- Guides the thick flushing hose where it leaves a drilling rig's carriage and arches up to the rotating head.
- Datum: the upper outer corner of the hose tray, x outward, z up.
- The tray is a 6 mm steel sheet, 310 mm wide and 490 mm high. Its back is free for fixing.
- The hose is 42 mm in diameter and passes square through the tray's plane at (45, 198).
- Other hoses stand in front of the tray, as far out as x = −22, and must not be touched.
- The head moves 400 mm against the carriage and drags the hose with it. Allow a tug of 500 N in any direction.
- Mud, grit and constant flexing.
- Yearly need: 40.

The hose needs a fixed point well outside the tray, and a flat plate behind the tray reaches it without touching the other hoses. It is laser cut from 12 mm S355 and welded to the tray's back, where it laps 90 mm of height.

From there the arm leans outward and up, then turns back over itself to the eye. Its width falls from about 70 mm at the tray's corner to about 50 mm at the bend, as the moment falls. A sideways tug is the worst case: 500 N at 172 mm bends the root by about 50 MPa, so 12 mm is strong enough.

The eye is 56 mm, which leaves the hose 7 mm all round to slide and tilt. At least 16 mm of steel surrounds it. The plate's outer edges are broken by 0.3 mm. That is enough for a hand, not for a hose that slides over an edge in grit under a tug of 500 N: it would chafe through the rubber. Both edges of the eye are therefore rounded to a radius of 5 mm, which still leaves about 11 mm of steel round the eye at the plate's faces.

The part in CadQuery (millimetres):

```python
"""Hose horn. Here x runs outward and y up, and the brief's datum, the tray's upper outer corner, is at (610, 1960). The face at z = 12 lies on the tray's back."""

import cadquery as cq

EDGE_BREAK = 0.3  # on the cut edges that a hand meets
HOSE_EYE = (655, 2158)
EYE_ROUND = 5  # on the eye's edges, over which the hose slides


def outline_plate(thickness, *corners):
    """A polygonal plate; a third number rounds that corner."""
    plate = cq.Workplane("XY").polyline([c[:2] for c in corners]).close().extrude(thickness)
    for x, y, r in (c for c in corners if len(c) > 2):
        plate = plate.edges(cq.selectors.NearestToPointSelector((x, y, thickness / 2))).fillet(r)
    return plate


p = outline_plate(
    12,
    (520, 1870),
    (575, 1870, 10),
    (745, 2070, 30),
    (715, 2230, 30),
    (608, 2200, 10),
    (615, 2095, 10),
    (680, 2110, 10),
    (685, 2075, 10),
    (520, 1935),
)
p = p.faces("|Z").edges().chamfer(EDGE_BREAK)

# The hose's eye
x, y = HOSE_EYE
p = p.faces(">Z").workplane(origin=(0, 0, 0)).moveTo(x, y).hole(56)
p = p.edges(cq.selectors.BoxSelector((x - 5, y - 5, -1), (x + 5, y + 5, 13))).fillet(EYE_ROUND)

result = p
```
